Three upright posts stand on the 3 mm aluminium top (5052-H32) of a table-top display stand, and I'm worried about that top. A visitor's pull of 100 N, 211 mm up and in any direction, puts 21 N·m into one post's foot. Please design what backs up the sheet from below.

Take the first post's centre as datum. The other two stand at x = 59, y = ±62.5 mm. Each foot is 30 mm along x and 15 mm along y, with two M5 bolts that come from below at 8 mm either side of its centre in x. Under the top you have x from -200 to 125 mm, y to ±195 mm and 60 mm of depth. It's dry, indoors and out of sight. We need 25 a year.

The top alone is too thin. A pull along x is the worst, as the foot is only 15 mm wide there. If a strip of that width carries half the moment to each side, 10.5 N·m on 15 × 3²/6 = 22.5 mm³ is 467 MPa, far over the sheet's yield of about 193 MPa. A 5 mm plate laid under it is 4.6 times as stiff, so it takes 8.6 N·m of that and sees 138 MPa.

One plate serves all three posts, so the bolts clamp it and it needs no fixing of its own. It measures 130 x 200 mm. That leaves about 27 mm from the outer bolts to the edge along x and 37 mm across, so the load passes into the thin top well away from the holes.

It is laser-cut from 5052-H32 sheet, the same metal as the top, with six 5.5 mm clearance holes and corners of 8 mm radius. It stays flat and needs no bends or threads.

CAD program (CadQuery, mm):

```python
"""Post doubler. Origin in the middle of its underside; the first post's centre is at x = -29.

DOUBLER_X and the posts' x count from a point 386 mm before that post's centre.
"""

import cadquery as cq

CLEAR = {2.5: 2.9, 3: 3.4, 4: 4.5, 5: 5.5}  # clearance holes
DOUBLER_L, DOUBLER_W, DOUBLER_T, DOUBLER_X = 130, 200, 5, 415
PAD_POST_X, BOX_POST_X = 386, 445
POST_BOLT_X = 8
BOX_HOLE_X = 62.5
POSTS = [(PAD_POST_X, 0), (BOX_POST_X, -BOX_HOLE_X), (BOX_POST_X, BOX_HOLE_X)]
POST_BOLTS = [(x + s * POST_BOLT_X, y) for x, y in POSTS for s in (-1, 1)]

plate = (
    cq.Workplane("XY")
    .box(DOUBLER_L, DOUBLER_W, DOUBLER_T, centered=(True, True, False))
    .edges("|Z")
    .fillet(8)
    .faces(">Z")
    .workplane(origin=(0, 0, DOUBLER_T))
    .pushPoints([(x - DOUBLER_X, y) for x, y in POST_BOLTS])
    .hole(CLEAR[5])
)

result = plate
```
